- Closes the front of an aircraft's fuel bay and carries the payload frame. 20 a year.
- Datum: y right, z up from the ground.
- Body: its inside is 88 mm half wide at z 350, with top 491.2 and bottom 207.3, on a superellipse of exponent 2.5.
- Seal: a 4 mm sponge strip round the edge, which works at 2.9 mm.
- Body screws: M4 at y ±24, z 226 and 477.
- Payload plate: 4 mm thick, z 336 to 340, with two 20 mm tabs at y ±18.
- Rails: 4 mm thick, at y ±36, with 28 mm tabs at z 251, 316 and 451.
- Three cable sockets, 24 x 9 mm, at y 0, z 221, 238 and 477.
- Loads, downwards: 294 N of payload, 112 mm ahead of it, and 59 N of batteries, 99 mm ahead.
- Petrol vapour on one side.

The frame's moment, 294 N x 112 mm + 59 N x 99 mm = 39 N m, reaches the body through screws 251 mm apart in height. That is 155 N on each pair, or 78 N a screw, with 88 N of shear. Birch plywood of 4 mm is enough for so little, and it bonds well to the frame's plywood tabs.

The edge follows the body 2.9 mm inside its wall, so the sponge is squeezed by 27 % all round. A wooden edge fitted tight to the wall would leak at every unevenness and be hard to draw out.

All other openings are filled by what passes them. The tab slots have 0.1 to 0.15 mm of play each side, for glue, and the socket windows 0.1 mm. The screw holes are 4.5 mm. The two lower sockets keep 7.8 mm of wood between them.

A laser cuts the whole profile at once, and the wood still needs varnish against fuel.

The part in FreeCAD (millimetres):

```python
"""Bulkhead. It carries the payload frame, and shuts the fuel bay off from packs and electronics.

It is drawn flat: x is the brief's y (right), y is the brief's z (up from the ground), and z runs aft from the front face.
"""

import math
import FreeCAD as App
import Part
from FreeCAD import Vector

BOND = 0.1  # glue line
PLY = {"thin": 3, "usual": 4, "thick": 6, "heavy": 9}  # birch plywood
JOINT_X = 974  # the nose comes off here
BOOM_X = 1353  # the boom is bonded on here
BODY_WALL = 1.8
POD = [
    (0, 364, 376, 6, 370, 2, 2), (6, 353, 389, 16, 370, 2, 2), (22, 339, 404, 26, 369, 2, 2), (55, 320, 423, 37, 367, 2.1, 2.1),
    (110, 299, 442, 47, 365, 2.1, 2.1), (200, 276, 461, 58, 362, 2.2, 2.2), (330, 252, 478, 69, 358, 2.3, 2.3),
    (500, 231, 490, 79, 354, 2.4, 2.4), (730, 214, 495, 87, 351, 2.5, 2.5), (890, 208, 494, 90, 350, 2.5, 2.5),
    (JOINT_X, 206, 493, 90, 350, 2.5, 2.5), (1035, 204, 493, 89, 349, 2.6, 2.6), (1100, 202, 493, 85, 346, 2.7, 2.7),
    (1170, 200, 493, 77, 340, 2.8, 2.8), (1230, 199, 492, 64, 322, 2.8, 2.9), (1272, 198, 486, 49, 280, 2.7, 2.8),
    (1294, 197, 460, 40, 248, 2.5, 2.5), (1307, 197, 410, 36, 236, 2.3, 2.4), (1320, 197, 345, 33, 231, 2.1, 2.3),
    (1335, 196, 296, 31, 229, 2, 2.2), (BOOM_X, 196, 272, 29, 228, 2, 2.2)]
BULKHEAD_X = 992
BULKHEAD_SEAL = (4, 2.9)  # the sponge strip round its edge: free and squeezed
BULKHEAD_BOLTS = [(y, z) for z in (226, 477) for y in (-24, 24)]
DECK_Z = 336  # underside of the payload plate
DECK_TOP = DECK_Z + PLY["usual"]
RAIL_Y = 36
RAIL_FEET = (-85, -20, 115)
POD_PLUGS = {"wing loom": 477, "tail loom": 221, "ignition": 238}  # heights of the connectors in the bulkhead
PLUG = (24, 9, 12)


def polar(r, angle):
    return r * math.cos(math.radians(angle)), r * math.sin(math.radians(angle))


def between(rows, key):
    """The row at key, on straight lines through the rows."""
    a, b = next(((a, b) for a, b in zip(rows, rows[1:]) if key <= b[0]), rows[-2:])
    return tuple(u + (v - u) * (key - a[0]) / (b[0] - a[0]) for u, v in zip(a, b))


def faired(rows, parts):
    """The rows, and more between them, on curves that never overshoot."""
    steps = [math.hypot(b[0] - a[0], max(abs(v - u) for u, v in zip(a[1:4], b[1:4]))) for a, b in zip(rows, rows[1:])]
    rates = [[(v - u) / h for u, v in zip(a, b)] for a, b, h in zip(rows, rows[1:], steps)]
    slopes = [rates[0], *([2 * p * q / (p + q) if p * q > 0 else 0 for p, q in zip(a, b)] for a, b in zip(rates, rates[1:])), rates[-1]]
    out = []
    for k, h in enumerate(steps):
        for t in (i / parts for i in range(parts)):
            out.append(tuple((1 + 2 * t) * (1 - t) ** 2 * a + t * (1 - t) ** 2 * h * p + t * t * (3 - 2 * t) * b + t * t * (t - 1) * h * q
                             for a, b, p, q in zip(rows[k], rows[k + 1], slopes[k], slopes[k + 1])))
    return [*out, rows[-1]]


def lines(wall, parts):
    """Faired rows of the room inside the pod, for a wall."""
    rows = faired(POD, parts)
    out = []
    for k, (x, low, top, half, *rest) in enumerate(rows):
        a, b = rows[max(k - 1, 0)], rows[min(k + 1, len(rows) - 1)]
        gain = [wall * math.hypot(1, (b[i] - a[i]) / (b[0] - a[0])) for i in (1, 2, 3)]
        out.append((x, low + gain[0], top - gain[1], half - gain[2], *rest))
    return out


def rim(row, angle):
    """The point of a section at an angle round it: 0 is the right side, 90 the top."""
    x, low, top, half, mid, above, below = row
    c, s = polar(1, angle)
    n, high = (above, top - mid) if s > 0 else (below, mid - low)
    r = (abs(c) ** n + abs(s) ** n) ** (-1 / n)
    return Vector(half * r * c, mid + high * r * s, 0)


def arc(row, start, end):
    """The poles of a section's curve between two angles, both of them right angles."""
    step = 11.25
    count = round((end - start) / step)
    points = [rim(row, start + k * step) for k in range(count + 1)]
    ways = [(rim(row, a + step / 100) - rim(row, a)).Length * 100 for a in (start, end - step / 100)]
    first, last = [Vector(*polar(w, a + 8 * step), 0) for w, a in zip(ways, (start, end))]
    # tangents at the points that keep the curvature continuous
    tangents = [first, *((points[k + 1] - points[k - 1]) * 0.5 for k in range(1, count)), last]
    for _ in range(60):
        for k in range(1, count):
            tangents[k] = ((points[k + 1] - points[k - 1]) * 3 - tangents[k - 1] - tangents[k + 1]) * 0.25
    poles = [points[0]]
    for k in range(count):
        poles += [points[k] + tangents[k] * (1 / 3), points[k + 1] - tangents[k + 1] * (1 / 3)]
    return [*poles, points[-1]]


def section(row):
    """The closed curve of a section, smooth where its upper and lower halves meet."""
    upper, lower = arc(row, 0, 180), arc(row, 180, 360)
    spans = len(upper) // 2 - 1
    pace = (lower[1] - lower[0]).Length / (upper[-1] - upper[-2]).Length
    knots = [float(k) for k in range(spans + 1)] + [spans + pace * k for k in range(1, spans + 1)]
    mults = [4] + [2] * (len(knots) - 2) + [4]
    curve = Part.BSplineCurve()
    curve.buildFromPolesMultsKnots(upper[:-1] + lower[1:], mults, knots, False, 3)
    return Part.Wire([curve.toShape()])


def former_outline(x, thickness, wall):
    """The face that fits inside the pod's shell from x over a thickness."""
    rows = lines(wall + BOND, 24)
    a, b = (between(rows, at) for at in (x, x + thickness))
    row = (0, max(a[1], b[1]), min(a[2], b[2]), min(a[3], b[3]), *a[4:])
    return Part.Face(section(row))


def holes(places, d):
    """Cutters for round holes."""
    return [Part.makeCylinder(d / 2, PLY["usual"], Vector(x, y, 0)) for x, y in places]


def notch(xs, ys):
    """The cutter for a square cut between limits."""
    return Part.makeBox(abs(xs[1] - xs[0]), abs(ys[1] - ys[0]), PLY["usual"], Vector(min(xs), min(ys), 0))


def plug_window(z):
    """The cutter for the seat of a connector."""
    return notch((-PLUG[0] / 2 - BOND, PLUG[0] / 2 + BOND), (z - PLUG[1] / 2 - BOND, z + PLUG[1] / 2 + BOND))


def bulkhead_outline():
    return former_outline(BULKHEAD_X, PLY["usual"], BODY_WALL + BULKHEAD_SEAL[1] - BOND)


wall = bulkhead_outline().extrude(Vector(0, 0, PLY["usual"]))
cutters = holes(BULKHEAD_BOLTS, 4.5)
for z in POD_PLUGS.values():
    cutters.append(plug_window(z))
for side in (-1, 1):
    cutters.append(notch((side * 7.9, side * 28.1), (DECK_Z - 0.15, DECK_TOP + 0.15)))
    for z in RAIL_FEET:
        cutters.append(notch((side * (RAIL_Y - 2.15), side * (RAIL_Y + 2.15)), (DECK_Z + z - 14.1, DECK_Z + z + 14.1)))

result = wall.cut(cutters)
Part.show(result)
```
